Twenty of these a year hold the rubber buffers that stop a model crane's trolley at each end of its travel. The part stands on top of a slotted profile, over a slot with an 8.2 mm mouth, and holds a buffer with an M6 stud, 12 mm long, whose axis lies 32 mm above the profile and along the slot. A rail leaves 22.5 mm free on one side of the slot's middle, and a bearing plate 15 mm on the other. The trolley may push each buffer with 300 N at the peak. The crane works indoors.

An L-shaped block does this: a post for the buffer and a foot behind it, away from the trolley, where its screws stay reachable. It is laser cut from 15 mm 6061-T6 plate, so half its width, 7.5 mm, stays inside both side limits. The holes are then drilled from two edges in a jig.

The post is 18 mm thick, which gives the 12 mm stud a full thread. At the top of the 12 mm foot, 300 N × 20 mm bends a section of 15 × 18 mm: 6000 / 810 = 7 MPa.

Two M6 screws, 25.5 and 38 mm behind the buffer's seat, hold the foot. The foot ends 45 mm back, but its corner is rounded by 2 mm, so it tips about a line 43 mm back, and the nearer screw then takes about 510 N, which is little for M6. Their 10 mm heads clear the post and each other by 2.5 mm.

CAD program (CadQuery, mm):

```python
"""Buffer block. It stands on y = 0; the buffer's seat lies at x = 0, the foot runs toward -x."""

import cadquery as cq

CLEAR = {3: 3.4, 4: 4.5, 5: 5.5, 6: 6.6, 8: 9}
CELL = 30
BEAM = 2 * CELL
GIRDER_Z = 1260
GIRDER_TOP = GIRDER_Z + BEAM
CARRIAGE_H = 28
BUFFER_BLOCK_T = 15
BUFFER_POST = 18
BUFFER_FOOT = 12
BUFFER_SCREWS = (25.5, 38)
DECK_Z = GIRDER_TOP + CARRIAGE_H
DECK_T = 8

BUFFER_Z = DECK_Z + DECK_T / 2 - GIRDER_TOP

top, end, t = BUFFER_Z + 12, -BUFFER_SCREWS[-1] - 7, BUFFER_BLOCK_T / 2
piece = (
    cq.Workplane("XY")
    .polyline([(0, 0), (0, top), (-BUFFER_POST, top), (-BUFFER_POST, BUFFER_FOOT), (end, BUFFER_FOOT), (end, 0)])
    .close()
    .extrude(t, both=True)
    .edges("|Z")
    .fillet(2)
    .copyWorkplane(cq.Workplane("YZ"))
    .pushPoints([(BUFFER_Z, 0)])
    .circle(6 / 2)
    .cutBlind(-BUFFER_POST)
    .copyWorkplane(cq.Workplane("XZ", origin=(0, BUFFER_FOOT, 0)))
    .pushPoints([(-x, 0) for x in BUFFER_SCREWS])
    .circle(CLEAR[6] / 2)
    .cutBlind(BUFFER_FOOT)
)

result = piece
```
